For the wearing edge of a scraper's hinged wing:
- It bolts to the inner face of a 5 mm steel wall, which stands from 19 to 91 mm above the floor. A rib closes the top at 91 mm.
- The wall's middle line starts 22 mm from the hinge axis, runs straight to a 30° bend of 200 mm radius, then straight to the toe. The corner lies 163 mm from the axis and the toe 180 mm further on. The strip is on the inside of the bend.
- Three M8 bolts at 55 mm height: 72 mm from the axis, and 88 and 28 mm from the toe.
- The lower edge should run about 5 mm above the floor, because floor drag would fold the lightly sprung wing.
- The toe meets slats up to 10 mm proud, head on.
- Wet, gritty manure for many hours a day; the farmer replaces or resets it.
- Two per machine, left and right, 800 a year.

Natural rubber takes the grit and gives way at a slat. The strip is cut from 10 mm sheet and bends to the wall as its bar is bolted on, which needs no mould at this volume.

Its height is 82.5 mm, from 5.5 to 88 mm above the floor. Everything is alike above and below its middle, so a worn strip can be turned over, and one piece fits both wings.

The bolts sit 8 mm above the strip's middle. The slots are 44 mm long and 10 mm wide, which lets the strip drop by almost 10 mm as it wears and still works when it is turned over.

A square toe would catch a proud slat. Both corners are therefore cut at 20°, rising 15 mm over the last 41 mm, so the front of the edge stands about 20 mm up and climbs the slat.

The part in CadQuery (millimetres):

```python
"""Wing strip, bent as it sits on the left wing. The hinge axis is z; z = 0 is the strip's middle, 46.75 mm above the floor."""

import math
import cadquery as cq

STRIP_T = 10
STRIP_Z = (0.5, 88)
WING_T = 5
WING_STRIP_Z, TOE_RISE, TOE_ANGLE = (STRIP_Z[0] + 5, STRIP_Z[1]), 15, 20  # the wings run clear of the floor, and their toes climb a raised slat
WING_ROOT, WING_TOE, WING_BEND_R = (163, -49), (180, -79), 200  # length and heading of its two straights
KNUCKLE_D = 44
TIP_BOLTS = (-30, 30)
TIP_FROM_END = 58


def polar(radius, degrees, about=(0, 0)):
    return about[0] + radius * math.cos(math.radians(degrees)), about[1] + radius * math.sin(math.radians(degrees))


SIDES = (1, -1)
UP = (0, 0, 1)
WING_KNEE = polar(*WING_ROOT)
WING_LINE = [polar(KNUCKLE_D / 2, WING_ROOT[1]), WING_KNEE, polar(*WING_TOE, WING_KNEE)]  # middle of the left wing's plate
WING_BOLTS = [(polar(72, WING_ROOT[1]), WING_ROOT[1] + 90)] + [(polar(WING_TOE[0] - TIP_FROM_END + u, WING_TOE[1], WING_KNEE), WING_TOE[1] + 90) for u in TIP_BOLTS]


def wing_bolt_planes():
    """One plane for each bolt of the left wing, in the middle of its plate and facing outward."""
    return [cq.Plane(origin=(*spot, 0), xDir=UP, normal=(*polar(1, heading), 0)) for spot, heading in WING_BOLTS]


def make_wing_strip():
    """Alike above and below its middle, so that it can be turned over when one edge is worn."""
    edge, toe = (WING_STRIP_Z[1] - WING_STRIP_Z[0]) / 2, TIP_FROM_END - TIP_BOLTS[1]
    root_out, toe_out = WING_ROOT[1] + 90, WING_TOE[1] + 90  # headings square to the two straights
    mid_out = (root_out + toe_out) / 2
    bend = polar(-WING_BEND_R / math.cos(math.radians((root_out - toe_out) / 2)), mid_out, WING_KNEE)  # centre of the bend
    near, far = WING_T / 2, WING_T / 2 + STRIP_T  # the strip's two faces, from the middle of the plate
    outer_r, inner_r = WING_BEND_R - near, WING_BEND_R - far

    strip = (
        cq.Workplane("XY")
        .moveTo(*polar(-near, root_out, WING_LINE[0]))
        .lineTo(*polar(outer_r, root_out, bend))
        .threePointArc(polar(outer_r, mid_out, bend), polar(outer_r, toe_out, bend))
        .lineTo(*polar(-near, toe_out, WING_LINE[-1]))
        .lineTo(*polar(-far, toe_out, WING_LINE[-1]))
        .lineTo(*polar(inner_r, toe_out, bend))
        .threePointArc(polar(inner_r, mid_out, bend), polar(inner_r, root_out, bend))
        .lineTo(*polar(-far, root_out, WING_LINE[0]))
        .close()
        .extrude(edge, both=True)
    )
    for plane in wing_bolt_planes():
        strip = strip.cut(cq.Workplane(plane).slot2D(44, 10).extrude(-20))
    for side in SIDES:
        corner = (
            cq.Workplane(wing_bolt_planes()[-1])
            .polyline([(side * edge, toe), (side * (edge - TOE_RISE), toe), (side * edge, toe - TOE_RISE / math.tan(math.radians(TOE_ANGLE)))])
            .close()
            .extrude(-20)
        )
        strip = strip.cut(corner)
    return strip


result = make_wing_strip()
```
